Design the wall of a small pressure tank that holds a glue cartridge, 108 mm in diameter and 310 mm high. Operators lift the cartridge out by hand, so fingers must fit in beside it.

Heights count from the platform the tank stands on. A 12 mm floor, cut to suit your bore, closes the bottom. A ring 12 mm high and 182 mm in outside diameter sits on your top edge and meets the lid's seal; its upper face is at height 352. Two pairs of steel lugs are fixed to the outside and hold the lid. Their pins lie 106 and 98 mm from the tank's axis, and the eyes need 12 mm round each pin.

The air inside reaches 6 bar. The lid then pulls the two pairs of lugs upward with 7.1 and 7.7 kN. Pressure times volume must stay under 50 bar litres. 300 tanks a year, in a dry workshop.

A length of seamless tube needs no long weld, only a saw cut at each end. I choose 168 x 5 mm in S235, which welds readily to floor, ring and lugs. It is cut to 340 mm, so that the ring's face comes to 352.

The 158 mm bore leaves 25 mm round the cartridge, enough for fingers. Above the floor that makes 19,600 mm² x 340 mm = 6.7 litres, or 40 bar litres at 6 bar. Outside, the tube's radius of 84 mm stays clear of the nearer lug's eye, which begins 86 mm from the axis.

Pressure alone would allow a much thinner wall: 0.6 x 158 / (2 x 5) = 9.5 MPa round the tube. The 5 mm are there for the lugs, which pull with over 7 kN beside the wall, and for a sound weld to the 12 mm floor and ring.

The part in build123d (millimetres):

```python
"""Tank shell."""

from build123d import *

TROLLEY_TOP = 66
TANK_D = 168
TANK_WALL = 5
TANK_TOP = 418
RIM_T = 12


def outline(points):
    """A face through (x, y) or (x, y, corner radius)."""
    face = Face(Wire.make_polygon([p[:2] for p in points]))
    for x, y, radius in (p for p in points if len(p) == 3):
        face = face.fillet_2d(radius, [face.vertices().sort_by_distance((x, y, 0))[0]])
    return face


def turned(profile, mode=Mode.ADD):
    """Revolves (radius, z) points about Z."""
    revolve(Plane.XZ * outline(profile), Axis.Z, mode=mode)


def ring(inner, outer, z, mode=Mode.ADD):
    turned([(inner / 2, z[0]), (outer / 2, z[0]), (outer / 2, z[1]), (inner / 2, z[1])], mode)


with BuildPart() as p:
    ring(TANK_D - 2 * TANK_WALL, TANK_D, (0, TANK_TOP - RIM_T - TROLLEY_TOP))

result = p.part
```
